Inside a robot's wrist, a servo motor turns a gear shaft that lies in line with it and has its own bearings. Connect the two. Measured from the motor's flange, the motor shaft ends at 40 mm; the gear shaft begins at 41.5 mm and keeps its diameter to 73.5 mm. Both are 22 mm thick, with 6 × 6 × 22 mm keys at 15 to 37 mm and at 44.5 to 66.5 mm. The torque is 16 Nm, 28 Nm at peak, and reverses constantly at up to 1,700 rpm. For service the motor must pull straight out while the gear shaft stays put. There is free space of 80 mm diameter, and 300 are built a year.

Two shafts of one size, held in line by machined seats, need only a plain sleeve; a flexible coupling would add length and cost. It is turned from C45 bar, 36 mm in diameter and 60 mm long, and covers both keys.

The two halves of the bore differ. On the motor side it is 0.02 mm under the shaft and is fitted warm, so it never shifts. On the gear side it is 0.04 mm over, so the sleeve slides off with the motor.

One keyway is broached right through, which puts both keys in line with a single stroke. At 28 Nm a key pushes with 28 / 0.011 = 2.5 kN. Over 16 mm of straight length and 2.5 mm of height that is 64 MPa, low for C45. About 3.9 mm of wall remains outside the keyway's corners. The ends are chamfered to lead the shafts in.

The model, in FreeCAD:

```python
"""Coupling. Its axis is z; the motor's flange lies at z = 227.5, and distances from the flange run toward -z."""

import FreeCAD as App
import Part
from FreeCAD import Vector

PRESS = 0.02  # off the diameter of the bore where it grips the motor shaft
SLIP = 0.02  # on the radius of the bore where it slides on the gear shaft


class Keyseat:
    """Seat of a DIN 6885 key on the +x side of a shaft along z."""

    def __init__(self, shaft, width, height, depth):
        self.shaft = shaft
        self.width = width
        self.height = height
        self.depth = depth

    @property
    def hub(self):
        """How far the keyway in the hub reaches from the axis."""
        return self.shaft / 2 - self.depth + self.height + 0.3


FOREARM = 1142.5
TUBE_FRONT = -800
WRIST_REAR = FOREARM + TUBE_FRONT
SHAFT_KEY = Keyseat(shaft=22, width=6, height=6, depth=3.5)
COUPLING = [(11.5, 158), (17, 158), (18, 159), (18, 217), (17, 218), (11.5, 218), (11 - PRESS / 2, 217.5), (11 - PRESS / 2, 187.5), (11 + SLIP, 187), (11 + SLIP, 158.5)]


def spun(profile):
    """Revolves a profile of (radius, z) about the z axis."""
    points = [Vector(r, 0, z) for r, z in profile]
    face = Part.Face(Part.makePolygon(points + points[:1]))
    return face.revolve(Vector(0, 0, 0), Vector(0, 0, 1), 360)


def keyway(key, z0, z1):
    return Part.makeBox(key.hub, key.width, z1 - z0, Vector(0, -key.width / 2, z0))


coupling = spun(COUPLING).cut(keyway(SHAFT_KEY, 0, WRIST_REAR))

result = coupling
Part.show(result)
```
